- The turning floor of a palletizing robot: it joins the waist reducer to two upright plates that carry the arm.
- Datum: waist axis, underside. x points rearward.
- Below: a reducer carrier of 350 mm with a 170 mm nose, thirteen M12 screws on a 316 mm circle and a 12 mm dowel.
- Inside: a gear of 250 mm, from 28 to 53 mm up, and a pinion of 67.5 mm at y = 153.75. Both run in grease under a cover 304 mm round that reaches y = 275, on nine M8 screws and two 10 mm dowels.
- Above: uprights at y = -38 to -88 and -295 to -315, running back to x = 232. The first, the far one, has a tab that hangs 23 mm down the front edge at x = -268.
- Also on top: a cable stand on two M8 screws, and a clamp on four M5 that keeps the conduit under the arm's spring balancer.
- A 12 mm pin drops through at x = 187, y = 209 into a post on the base, to zero the waist.
- Underneath: a stop dog on two M16 screws, at radii 243 and 274, in five angular places.
- Loads: 7.8 kN m of torque at peak, about 10 kN m of tilt at rest.
- 120 a year.

Gears, reducer and uprights all meet here, so one thick plate replaces a housing and a floor. It is 60 mm S235, flame-cut to outline and milled. The edge at y = -320 leaves 5 mm outside the near upright for its weld.

From above, two pockets 34 mm deep take the gears: 256 mm for the wheel, which leaves 3 mm round its teeth, and 80 mm for the pinion. About 25 mm of floor remains under them. A land 1 mm deep gives the cover a flat seat.

From below, a 351 mm seat is milled 1 mm deep round the 170 mm bore. Seats are cut after welding, because heat would pull them out of flat.

The M12 heads sink into the top, clear of the cover. S235 bears about 490 MPa, and each head rests on about 90 mm² of it, so the screws are tightened to 40 kN (about 80 N m) and not to the 70 kN that class 12.9 allows. Thirteen then hold 13 x 40 x 0.15 x 0.158 = 12 kN m by friction, 1.6 times the peak.

Ten M16 threads give the dog its five places.

The model, in build123d:

```python
"""Table."""

import math
from build123d import *

FACED = 1  # the faces that reducers are bolted to are milled this deep after welding and stress relief
ZERO_POST = (232, 158)
ZERO_TURN = 14
CARRIER_D = 350
CARRIER_NOSE = 170
CARRIER_CIRCLE = 316
CARRIER_ANGLES, CARRIER_DOWEL = (0, 20, 40, 60, 120, 140, 160, 180, 230, 250, 270, 290, 310), 280
MODULE = 2.5
PINION_TEETH = 25
WHEEL_TEETH = 98
GEAR_CENTRES = MODULE * (PINION_TEETH + WHEEL_TEETH) / 2
GEAR_ROOM = 256
PINION_ROOM = 80
GEAR_ROOM_DEPTH = 34
COVER_LAND = 308
COVER_PIN_D, COVER_PINS = 10, [(-138, -24), (0, 255)]  # they centre the cover's bearing on the reducer
TABLE_T = 60
TABLE_CORNER = 3
TAB_X = -268  # the far upright's tab lies against a square stretch of the table's front edge, and the foot's weld runs down and round it
TABLE = [(-170, -320), (232, -320), (232, 290), (-195, 290), (TAB_X, -25), (TAB_X, -105), (-280, -170)]
TABLE_TOOLING = [(-160, 230), (-190, -190), (80, -250), (190, 255)]
STOP_POST_ANGLE = 124
DOG_SCREWS = [(243, 0), (274, 0)]
DOG_PLACES = (0, -30, -60, 120, 150)  # tapped, so that a second dog can narrow the waist's range; moving the only dog would just shift it
CLAMP_SCREWS = [(x, y) for x in (-20, 20) for y in (-33, 33)]
FLOOR_CLAMP = (30, -245)  # on the table: it keeps the conduit under the balancer's swing
STAND_AT = (-138, 292)
STAND_SCREWS = [(20, -20), (20, 36)]
PITCH = {3: 0.5, 4: 0.7, 5: 0.8, 6: 1, 8: 1.25, 10: 1.5, 12: 1.75, 16: 2, 20: 2.5}
CORE = {3: 2.5, 4: 3.3, 5: 4.2, 6: 5, 8: 6.8, 10: 8.5, 12: 10.2, 16: 14, 20: 17.5}
CLEAR = {3: 3.4, 4: 4.5, 5: 5.5, 6: 6.6, 8: 9, 10: 11, 12: 13.5, 16: 17.5, 20: 22}
COUNTERBORE = {6: 11, 8: 15, 10: 18, 12: 20, 16: 26}
TOOLING = 7  # holes by which a plate is screwed to the gantry's table, or a weldment to its fixture
CENTRE = [(0, 0)]


def polar(r, angle):
    return r * math.cos(math.radians(angle)), r * math.sin(math.radians(angle))


def moved(points, to, angle=0):
    return [tuple(Vector(*to) + Vector(*p).rotate(Axis.Z, angle))[:2] for p in points]


def rounds(d, z0, z1, at=CENTRE, mode=Mode.ADD):
    with Locations(*[(x, y, (z0 + z1) / 2) for x, y in at]):
        Cylinder(d / 2, abs(z1 - z0), mode=mode)


def holes(d, z0, z1, at=CENTRE):
    rounds(d, z0, z1, at, Mode.SUBTRACT)


def tapped(m, mouth, end, at=CENTRE):
    """Blind threads from mouth to end, drilled three pitches deeper."""
    holes(m, mouth, end, at)
    holes(CORE[m], end, end + math.copysign(3 * PITCH[m], end - mouth), at)


def seat(d, mouth, end, at=(0, 0), lead=1):
    """A bore with its lead-in chamfer."""
    holes(d, mouth, end, [at])
    radii = (d / 2, d / 2 + lead) if mouth > end else (d / 2 + lead, d / 2)
    with Locations((*at, mouth + math.copysign(lead / 2, end - mouth))):
        Cone(*radii, lead, mode=Mode.SUBTRACT)


def faced_seat(flange, pilot, mouth, end, at=(0, 0)):
    """A milled face for a reducer's flange, with the bore for its pilot."""
    floor = mouth + math.copysign(FACED, end - mouth)
    holes(flange + 1, mouth, floor, [at])
    seat(pilot, floor, end, at)


CARRIER_SCREWS = [polar(CARRIER_CIRCLE / 2, a) for a in CARRIER_ANGLES]
CARRIER_PIN = [polar(CARRIER_CIRCLE / 2, CARRIER_DOWEL)]
MOTOR_AT = (0, GEAR_CENTRES)
COVER_SCREWS = [polar(140, a) for a in (10, 30, 150, 170, 240, 260, 300)] + [(-60, 260), (60, 260)]
DOG_ANGLE = STOP_POST_ANGLE + 180
DOG_HOLES = [p for place in DOG_PLACES for p in moved(DOG_SCREWS, (0, 0), DOG_ANGLE + place)]

land = TABLE_T - FACED
with BuildPart() as table:
    with BuildSketch() as plan:
        Polygon(*TABLE, align=None)
        fillet(plan.vertices(), TABLE_CORNER)
    extrude(amount=TABLE_T)
    holes(COVER_LAND, TABLE_T, land, [*CENTRE, MOTOR_AT])
    holes(GEAR_ROOM, TABLE_T, TABLE_T - GEAR_ROOM_DEPTH)  # the gears run in grease here
    holes(PINION_ROOM, TABLE_T, TABLE_T - GEAR_ROOM_DEPTH, [MOTOR_AT])
    faced_seat(CARRIER_D, CARRIER_NOSE, 0, TABLE_T)
    holes(CLEAR[12], 0, TABLE_T, CARRIER_SCREWS)
    holes(COUNTERBORE[12], TABLE_T, land - 13, CARRIER_SCREWS)
    holes(12, 0, TABLE_T, CARRIER_PIN + moved([ZERO_POST], (0, 0), ZERO_TURN))
    holes(COVER_PIN_D, 0, TABLE_T, COVER_PINS)
    tapped(16, 0, 27, DOG_HOLES)
    tapped(8, land, land - 18, COVER_SCREWS)
    tapped(8, TABLE_T, TABLE_T - 18, [(STAND_AT[0] + b, a - STAND_AT[1]) for a, b in STAND_SCREWS])
    tapped(5, TABLE_T, TABLE_T - 12, moved(CLAMP_SCREWS, FLOOR_CLAMP))
    holes(TOOLING, 0, TABLE_T, TABLE_TOOLING)

result = table.part
```
